Five metres ahead of a warehouse robot, its safety scanner's beam may stray no more than 30 mm in height. This plate carries the scanner and lets a fitter aim it. Datum: the scanner's axis at its base, y forward.

- Scanner: 80 mm square, 0.5 kg, four M5 threads in its base at 56 × 56 mm, with screws put in from below.
- Fixed studs: M5 × 0.8, upright, at (±52, 24) and (0, −50). Each has a nut below the plate and a lock nut above.
- Adjustment: 2 degrees each way, with spanners.
- Beneath the plate there is 11 mm of room, less what the screw heads take.
- The nose gets floor shocks and some damp.
- One per robot, 200 a year.

The permitted error is 30 / 5,000, or 0.34 degree, so the adjustment has to be finer than that. Three studs define a plane without rocking. One flat of both front nuts moves the front 0.8 / 6 = 0.13 mm, and over the 74 mm from front to rear studs that is 0.1 degree. One front nut alone gives half of that, and tips the plate sideways too.

The plate itself can then be plain: 3 mm 304 stainless, laser cut, flat, with no bends to spoil it. At half a kilogram, 3 mm is stiff, and clamping between nuts keeps it where it was set.

The stud holes are 5.5 mm, so the plate can tilt 2 degrees without binding on the threads: at 3 mm thick it needs 3 × tan 2° = 0.1 mm more than the 5 mm stud, and the other 0.4 mm allows for the studs' places. Holes of 6.5 mm would be too wide for bare nuts: an M5 nut's face is about 6.9 mm across, which would leave a ring only 0.2 mm wide to clamp on, and floor shocks could loosen it. At 5.5 mm the ring is 0.7 mm wide, as usual for an M5 nut, and needs no washers. The scanner's holes are 5.5 mm too.

The outline follows the holes. It is 124 mm wide at the front, for the two studs outside the scanner's base, and narrows to 56 mm behind, round the single stud. All corners have a 6 mm radius.

CAD program (build123d, mm):

```python
"""Levelling plate."""

from build123d import *

LEVEL_T = 3
LEVEL_EDGE = 10
LEVEL_STUDS = [(52, 24), (-52, 24), (0, -50)]
SCANNER_BOLTS = 56
CLEAR = {3: 3.4, 4: 4.5, 5: 5.5, 6: 6.6, 8: 9}

(side, front), _, (_, rear) = LEVEL_STUDS
side, front, rear = side + LEVEL_EDGE, front + 1.5 * LEVEL_EDGE, rear - LEVEL_EDGE
with BuildPart() as plate:
    with BuildSketch() as outline:
        Polygon((-SCANNER_BOLTS / 2, rear), (SCANNER_BOLTS / 2, rear), (side, 0), (side, front), (-side, front), (-side, 0), align=None)
        fillet(outline.vertices(), 6)
    extrude(amount=-LEVEL_T)
    with GridLocations(SCANNER_BOLTS, SCANNER_BOLTS, 2, 2):
        Hole(CLEAR[5] / 2)
    with Locations(*LEVEL_STUDS):
        Hole(CLEAR[5] / 2)  # room to tilt, and still a face for bare nuts

result = plate.part
```
